Design the light-coloured accent that curves part of the way round each axle on a pool cleaner's side plates. It is there for looks and carries no load beyond knocks from pool walls.

Take the axle's line on the plate's outer face as datum. The face is 3.5 mm thick and flat, but toward the robot's end, at −117° or +117°, it rounds off with a 10 mm radius from 23 mm outward, and toward its lower edge, at +153° or −153°, with the same radius from 17 mm. A low round cap fills the middle out to a radius of 20.5 mm. The plate offers three through holes for cementing, 3.5 mm across, on a 26.5 mm radius at −65°, 0° and +65°. The plate is ASA. Keep within 33 mm of the axle, and leave nothing that catches a swimmer's skin.

The trim lives in chlorinated water and full sun. There are four on each robot, so 24,000 a year.

With an ASA plate, an ASA trim takes the same cement and weathers alike. It is injection moulded, parted at its flat back, with the pegs on the core side.

The bead follows the holes' 26.5 mm radius through 144°, which still covers the outer pegs. Its section is part of an 8.6 mm circle, 3.3 mm high and about 8.4 mm wide at the face. That keeps it clear of the cap, with its inner edge 22.3 mm from the axle. The ends are rounded like the section, and both lie on the flat. Toward the robot's end the bead reaches 22.9 mm, just short of the rounding at 23 mm. An arc of 190° would overhang that rounding by up to 5.7 mm, with a gap of up to about 1.8 mm below its sharp edge, which can catch skin. The other end stops nearly 9 mm short of the lower rounding. The edge must still be tried on skin.

The pegs are about 3.4 mm thick at the face, which leaves a thin film for cement in the 3.5 mm holes. They taper toward the tip to find the holes, and at 4.5 mm long they pass right through the wall.

CAD program (CadQuery, mm):

```python
"""Axle trim."""

import math
import cadquery as cq

TRIM_R = 26.5
TRIM_W = 8.6
TRIM_ARC = 144  # both ends lie on the flat of the plate's face
TRIM_H = 3.3
TRIM_PEGS, PEG_D, PEG_L = (-65, 0, 65), 3.5, 5


def polar(r, degrees):
    return r * math.cos(math.radians(degrees)), r * math.sin(math.radians(degrees))


def turned(profile):
    """A solid of revolution about Z from (radius, z) corners."""
    return cq.Workplane("XZ").polyline(profile).close().revolve(360, (0, 0, 0), (0, 1, 0))


trim = (
    cq.Workplane("XZ")
    .moveTo(TRIM_R, TRIM_H - TRIM_W / 2)
    .circle(TRIM_W / 2)
    .revolve(TRIM_ARC, (0, 0, 0), (0, 1, 0))
    .rotate((0, 0, 0), (0, 0, 1), -TRIM_ARC / 2)
)
for a in (-TRIM_ARC / 2, TRIM_ARC / 2):
    middle = (*polar(TRIM_R, a), TRIM_H - TRIM_W / 2)
    trim = trim.union(cq.Workplane("XY").sphere(TRIM_W / 2 - 0.02).translate(middle))
trim = trim.intersect(
    cq.Workplane("XY").box(4 * TRIM_R, 4 * TRIM_R, 2 * TRIM_W, centered=(True, True, False))
)

peg = turned([(0, 0.5 - PEG_L), (PEG_D / 2 - 0.5, 0.5 - PEG_L), (PEG_D / 2 - 0.1, -2.8), (PEG_D / 2 - 0.05, 1), (0, 1)])
for a in TRIM_PEGS:  # cemented into the side plate
    trim = trim.union(peg.translate((*polar(TRIM_R, a), 0)))

result = trim
```
